Centre housing of a micro servo, for motor, sensor and gear pins. Millimetres; z from the servo's base, x from its middle.

- Outline 23×12, z 8 to 19.
- Motor 12 diameter, 3.8 W of heat at rated torque: x 5.15, face z 17.6, nose 3×0.6, pip 1×0.5 at x 8.65, pinion 1.6 to z 19.8.
- Output, x -5.65: bearing 7×3, top z 19; sensor face z 12.5, pilot 5, M1.4 screws 8.2 apart.
- Pin 1.19, x 0.845, from z 17.9; its 7.56 gear starts at z 19.1 and lifts out.
- Pin 0.79, x 5.645, from z 20.4; its gear rests at z 21.3, hollow 4 wide.
- Output lug, 2 wide, radius 4.45, z 19.15 to 20.7: stop it 100° either side of -x, 190 N.
- Cover cavity 10.6 wide, round ends about x -5.65 and 5.645.
- Lower case ribs 10.84 across.
- M1.4 screws on 20.8×9.8.

5,000 yearly.

The motor is as wide as the housing, so the walls beside it nearly vanish. I mill the part from 6061-T6, which holds a 0.33 mm end wall and carries heat away. The 12.05 mm bore breaks through both long sides, and a 3.1 mm slot removes wall thinner than 0.18 mm.

Two set-ups suffice: motor and sensor rooms from below, the deck from above. The middle pin's seat is 1.2 mm deep and leaves 0.3 mm over the motor. Its position zone from the motor is 0.03 mm, because that distance sets the finest mesh.

The second pin stands over the motor's pinion, so a 3.6 mm post carries it. The post is hollow below for the pinion and cut back to a 7.8 mm circle so that the 7.56 mm gear lifts past.

Two blocks stop the lug. Their backs, with a 0.6 mm high lip at each end, locate the cover with 0.03 mm to each wall.

CAD program (build123d, mm):

```python
"""Middle case."""

from collections import namedtuple
from build123d import *

LENGTH, WIDTH, CORNER_R = 23, 12, 1
LOWER_SEAM = 8
UPPER_SEAM = 19
EDGE = 0.2
LEAD_IN, FINE_LEAD_IN, THIN_LEAD_IN = 0.3, 0.15, 0.1  # fine: on pin seats and tooth ends; thin: where the wall leaves no more
SLOT_W = 3.1
SLOT_TOP = 18
SLOT_REACH = 1.6  # of its upper end, over the motor's shoulder
POCKET_R = 1.25  # inside corners
SPIGOT_H, SPIGOT_PLAY = 0.6, 0.03  # lips and ribs that locate the sections
SCREW_X, SCREW_Y = 20.8, 9.8
SCREW_D, SCREW_PITCH, SCREW_CLEAR = 1.4, 0.3, 1.5
SENSOR_THREAD = 2.3
SENSOR_DRILL = 2.8
Teeth = namedtuple("Teeth", "module count shift outside angle thinning rounding", defaults=[0.3])  # rounding: height of the round root, in modules
CUT_PINION_THINNING, CUT_WHEEL_THINNING, MOULDED_THINNING = 0.006, 0.018, 0.018  # off each tooth, for backlash; 0.9 deg of lost motion at the spline, all fits counted
MOTOR_PINION, FIRST_WHEEL = Teeth(0.15, 8, 0.5, 1.6, 20, CUT_PINION_THINNING), Teeth(0.15, 49, -0.3, 7.56, 20, MOULDED_THINNING)  # 7 N at stall, 360 MPa
FIRST_PINION, SECOND_WHEEL = Teeth(0.15, 14, 0.4, 2.52, 20, MOULDED_THINNING), Teeth(0.15, 50, -0.4, 7.68, 20, MOULDED_THINNING)  # 23 N, 660 MPa
SECOND_PINION, THIRD_WHEEL = Teeth(0.3, 8, 0.5, 3.24, 20, CUT_PINION_THINNING), Teeth(0.3, 24, -0.5, 7.5, 20, CUT_WHEEL_THINNING)  # 68 N, 650 MPa
THIRD_PINION, OUTPUT_GEAR = Teeth(0.3, 10, 0.4, 3.8, 25, CUT_PINION_THINNING), Teeth(0.3, 33, -0.25, 10.35, 25, CUT_WHEEL_THINNING)  # 155 N, 610 MPa
STAGES = [(MOTOR_PINION, FIRST_WHEEL), (FIRST_PINION, SECOND_WHEEL), (SECOND_PINION, THIRD_WHEEL), (THIRD_PINION, OUTPUT_GEAR)]
CENTRES = [pinion.module * ((pinion.count + wheel.count) / 2 + pinion.shift + wheel.shift) for pinion, wheel in STAGES]
MOTOR_X = 5.15
MIDDLE_X = MOTOR_X - CENTRES[0]
SECOND_X = MIDDLE_X + CENTRES[1]
OUTPUT_X = MIDDLE_X - CENTRES[3]
STOP_ANGLE = 100  # hard stops, 5 deg inside the ends of the potentiometer's track
PIN_PLAY = 0.01
SEAT_PLAY = 0.004
PRESS = 0.01
END_PLAY, WHEEL_GAP = 0.1, 0.15
Pin = namedtuple("Pin", "x d z length")
MIDDLE_PIN, SECOND_PIN = Pin(MIDDLE_X, 1.2, 17.9, 8.5), Pin(SECOND_X, 0.8, 20.4, 6)
FIRST_FACE = 0.5
SECOND_FACE = 0.8
POST_D, POST_Z, POST_BORE, POST_CEILING = 3.6, 21.3, 2.1, 20
WINDOW_D = 7.8  # the post is cut back to this circle, so that the first gear lifts past it
THRUST_D, THRUST_H = 2.4, 0.1  # bosses that keep the wheels off deck and roof
FIRST_GEAR_Z = UPPER_SEAM + THRUST_H
SECOND_GEAR_Z = FIRST_GEAR_Z + FIRST_FACE + WHEEL_GAP
OUTPUT_GEAR_Z = SECOND_GEAR_Z + SECOND_FACE + WHEEL_GAP  # the third pinion starts here too
GEAR_ROOM_W, LIP_T, LIP_X = 10.6, 0.5, 7.9
LUG_W = 2
STOP_L, STOP_Y, STOP_Z = 4.1, 3.4, OUTPUT_GEAR_Z - WHEEL_GAP
Bearing = namedtuple("Bearing", "bore outside width ring")
LOWER_BEARING = Bearing(3, 7, 3, 0.5)
LOWER_SEAT = LOWER_BEARING.outside - PRESS
MOTOR_Z = 17.6
MOTOR_BORE = 12.05  # bonded seat
NOSE_D, NOSE_H = 3, 0.6  # the nose centres the motor
PIP_X = 3.5
PIP_H = 0.5
PIP_HOLE = 1.1
SENSOR_Z = 12.5
SENSOR_SCREW_Y = 8.2
PILOT_D = 5
SENSOR_WALL, SENSOR_ROOM_R, MOTOR_WALL = 0.55, 4.6, 0.5
UP = (Align.CENTER, Align.CENTER, Align.MIN)
DOWN = (Align.CENTER, Align.CENTER, Align.MAX)
SCREW_PLACES = [(sx * SCREW_X / 2, sy * SCREW_Y / 2) for sx, sy in ((-1, -1), (1, -1), (1, 1), (-1, 1))]
SENSOR_SCREW_PLACES = [(OUTPUT_X, side * SENSOR_SCREW_Y / 2) for side in (-1, 1)]


def level(z):
    return Plane.XY.offset(z)


def edges_at(builder, z):
    return builder.edges().filter_by_position(Axis.Z, z - 1e-4, z + 1e-4).filter_by(Plane.XY)


def rim_at(builder, z, d):
    """The round edge of that diameter at that height."""
    return edges_at(builder, z).filter_by(GeomType.CIRCLE).filter_by(lambda edge: abs(2 * edge.radius - d) < 1e-4)


def mouth_at(builder, z, outline):
    """The edges at that height that lie on the outline."""
    return edges_at(builder, z).filter_by(lambda edge: outline.wire().distance_to((edge @ 0.5) - Vector(0, 0, z)) < 1e-4)


def seat_d(pin):
    return pin.d - PIN_PLAY + SEAT_PLAY


def body_outline():
    with BuildSketch() as outline:
        RectangleRounded(LENGTH, WIDTH, CORNER_R)
    return outline.sketch


def gear_room_outline(inset=0.0):
    with BuildSketch() as outline:
        with Locations(((OUTPUT_X + SECOND_X) / 2, 0)):
            SlotCenterToCenter(SECOND_X - OUTPUT_X, GEAR_ROOM_W - 2 * inset)
    return outline.sketch


def lip_outline():
    """One lip at each end of the gear room."""
    with BuildSketch() as outline:
        add(gear_room_outline(SPIGOT_PLAY))
        add(gear_room_outline(SPIGOT_PLAY + LIP_T), mode=Mode.SUBTRACT)
        Rectangle(2 * LIP_X, WIDTH, mode=Mode.SUBTRACT)
    return outline.sketch


def stop_outline():
    """Two blocks, each with the face that the lug meets; their backs locate the top case."""
    with BuildSketch() as outline:
        with Locations((OUTPUT_X, STOP_Y)):
            Rectangle(STOP_L, GEAR_ROOM_W / 2 - SPIGOT_PLAY - STOP_Y, align=Align.MIN)
        with Locations(Location((OUTPUT_X, 0), 180 - STOP_ANGLE)):
            Rectangle(2 * WIDTH, LUG_W, mode=Mode.SUBTRACT)
        mirror(about=Plane.XZ)
    return outline.sketch


def post_outline():
    with BuildSketch() as outline:
        with Locations((SECOND_X, 0)):
            Circle(POST_D / 2)
        with Locations((MIDDLE_X, 0)):
            Circle(WINDOW_D / 2, mode=Mode.SUBTRACT)
    return outline.sketch


def slot_top_outline():
    with BuildSketch() as outline:
        with Locations((MOTOR_X, 0)), GridLocations(0, WIDTH, 1, 2):
            RectangleRounded(SLOT_W, 2 * SLOT_REACH, POCKET_R)
    return outline.sketch


def motor_seat_outline():
    """The motor's bore, which opens through both long walls."""
    with BuildSketch() as outline:
        with Locations((MOTOR_X, 0)):
            Circle(MOTOR_BORE / 2)
            Rectangle(SLOT_W, 2 * WIDTH)
    return outline.sketch


def sensor_room_outline():
    with BuildSketch() as outline:
        RectangleRounded(LENGTH - 2 * SENSOR_WALL, WIDTH - 2 * SENSOR_WALL, SENSOR_ROOM_R)
        split(bisect_by=Plane.YZ.offset(MOTOR_X), keep=Keep.BOTTOM)
        with Locations((MOTOR_X, 0)):
            Circle(MOTOR_BORE / 2 + MOTOR_WALL, mode=Mode.SUBTRACT)
        fillet(outline.vertices().group_by(Axis.X)[-1], POCKET_R)
    return outline.sketch


with BuildPart() as case:
    with BuildSketch(level(LOWER_SEAM)):
        add(body_outline())
    extrude(amount=UPPER_SEAM - LOWER_SEAM)
    with BuildSketch(level(LOWER_SEAM)):
        add(motor_seat_outline())
    extrude(amount=MOTOR_Z - LOWER_SEAM, mode=Mode.SUBTRACT)
    with BuildSketch(level(MOTOR_Z)):
        add(slot_top_outline())
    extrude(amount=SLOT_TOP - MOTOR_Z, mode=Mode.SUBTRACT)
    with Locations((MOTOR_X, 0, LOWER_SEAM)):
        Cone(MOTOR_BORE / 2 + THIN_LEAD_IN, MOTOR_BORE / 2, THIN_LEAD_IN, align=UP, mode=Mode.SUBTRACT)
    with BuildSketch(level(LOWER_SEAM)):
        add(sensor_room_outline())
    extrude(amount=SENSOR_Z - LOWER_SEAM, mode=Mode.SUBTRACT)
    chamfer(mouth_at(case, LOWER_SEAM, sensor_room_outline()), EDGE)
    # On the deck: lips that locate the top case, end stops, and the post that carries the second pin over the motor's pinion
    for outline, top in ((lip_outline(), UPPER_SEAM + SPIGOT_H), (stop_outline(), STOP_Z), (post_outline(), POST_Z)):
        with BuildSketch(level(UPPER_SEAM)):
            add(outline)
        extrude(amount=top - UPPER_SEAM)
    with Locations((MIDDLE_X, 0, UPPER_SEAM)):
        Cylinder(THRUST_D / 2, THRUST_H, align=UP)
    for pin, top in ((MIDDLE_PIN, FIRST_GEAR_Z), (SECOND_PIN, POST_Z)):
        with Locations((pin.x, 0, top)):
            Cylinder(seat_d(pin) / 2, top - pin.z, align=DOWN, mode=Mode.SUBTRACT)
        chamfer(rim_at(case, top, seat_d(pin)), FINE_LEAD_IN)
    # Seats of the motor's nose and pip, and room for its pinion
    with Locations((MOTOR_X, 0, MOTOR_Z)):
        Cylinder(NOSE_D / 2, NOSE_H + END_PLAY, align=UP, mode=Mode.SUBTRACT)
        Cylinder(POST_BORE / 2, POST_CEILING - MOTOR_Z, align=UP, mode=Mode.SUBTRACT)
    chamfer(rim_at(case, MOTOR_Z, NOSE_D), FINE_LEAD_IN)
    with Locations((MOTOR_X + PIP_X, 0, MOTOR_Z)):
        Cylinder(PIP_HOLE / 2, PIP_H + END_PLAY, align=UP, mode=Mode.SUBTRACT)
    # Lower bearing seat, sensor pilot and sensor screws
    with Locations((OUTPUT_X, 0, UPPER_SEAM)):
        CounterBoreHole(PILOT_D / 2, LOWER_SEAT / 2, LOWER_BEARING.width)
    chamfer(rim_at(case, UPPER_SEAM, LOWER_SEAT), EDGE)
    chamfer(rim_at(case, SENSOR_Z, PILOT_D), LEAD_IN)
    with Locations([(x, y, SENSOR_Z) for x, y in SENSOR_SCREW_PLACES]):
        Cylinder(SCREW_D / 2, SENSOR_THREAD, align=UP, mode=Mode.SUBTRACT)
        Cylinder((SCREW_D - SCREW_PITCH) / 2, SENSOR_DRILL, align=UP, mode=Mode.SUBTRACT)
    with Locations([(x, y, UPPER_SEAM) for x, y in SCREW_PLACES]):
        Hole(SCREW_CLEAR / 2)

result = case.part
```
